A lift-out tray rack stands in a round steriliser chamber of 381 mm bore on two cross frames, 800 of which are needed a year. Measured from the chamber's axis, each frame carries four angle rails, 1.5 mm thick with a 32 mm ledge pointing inward and a 16 mm upstand, whose lower outer corners lie 142.5 mm out and 121.5 mm down, and 181 mm out and 0.5 mm up, on both sides. A tray with its load brings up to 100 N onto one frame, flasks 240 mm high stand on the lower level, and the rack is located by a centred slot of 62 × 5 mm in a ledge whose top is 158 mm below the axis, from which a lift of 6 mm must free it; all of it is wet steam at 137 °C.

Tall flasks on the lower level rule out a closed hoop, so the frame is an open cradle that ends 65 mm above the axis. It is one flat 3 mm piece of 316, laser cut and welded to the rails, with notches that hold each rail at its corner.

It stands on two points, the lower corners 124 mm out and 145 mm down, which touch the bore. The outer edge is struck with a radius of 187.5 mm from a centre 4 mm low, so everything above those corners stays clear of the wall, by 3 mm at the widest place. That leaves room for the 6 mm lift.

A tongue 60 mm wide reaches 161 mm below the axis, 3 mm into the slot. Lifted 6 mm, it clears the ledge by 3.

The weakest place is the lower rail's notch, where about 4 mm of plate is left, plus the rail's own 1.5 mm welded in. 50 N on the upper rail, 35 mm further out, brings 50 × 35 / (3 × 5.5² / 6) = 116 MPa there.

CAD program (build123d, mm):

```python
"""Rack frame."""

from build123d import *

BORE_R, WALL = 190.5, 3
DAM_TOP = -158
TRAY_Z = -120
RAIL_T = 1.5
TONGUE_W = 60
LEVELS = [(142.5, TRAY_Z - RAIL_T), (181, 0.5)]  # outer corner of a rail: x, z


def outline(*corners):
    """A face from corners (x, y) or (x, y, radius)."""
    with BuildSketch() as s:
        Polygon(*[c[:2] for c in corners])
        for x, y, r in (c for c in corners if len(c) == 3):
            fillet(s.vertices().sort_by_distance((x, y, 0))[0], r)
    face = s.face()
    return face if face.normal_at().Z > 0 else -face


(low_x, low_z), (high_x, high_z) = LEVELS
with BuildPart() as p:
    with BuildSketch(Plane.XZ):
        with Locations((0, -4)):
            Circle(BORE_R - 3)
        Circle(179, mode=Mode.SUBTRACT)
        add(outline((160, high_z), (184, high_z), (179, -36)))
        add(outline((0, high_z), (high_x, high_z), (high_x, 20), (176, 32), (0, 32)), mode=Mode.SUBTRACT)
        add(outline((0, -145), (115, -145), (low_x + 2, low_z), (118, low_z), (106, -135), (0, -135)))
        add(outline((0, low_z), (low_x, low_z, 2 * RAIL_T), (low_x, -90), (0, -90)), mode=Mode.SUBTRACT)
        add(outline((0, -145), (200, -145), (200, 65), (0, 65)), mode=Mode.INTERSECT)
        add(outline((0, -140), (0, DAM_TOP - 3), (TONGUE_W / 2, DAM_TOP - 3, 1), (TONGUE_W / 2, -140)))
        mirror(about=Plane.YZ)
    extrude(amount=WALL)

result = p.part
```
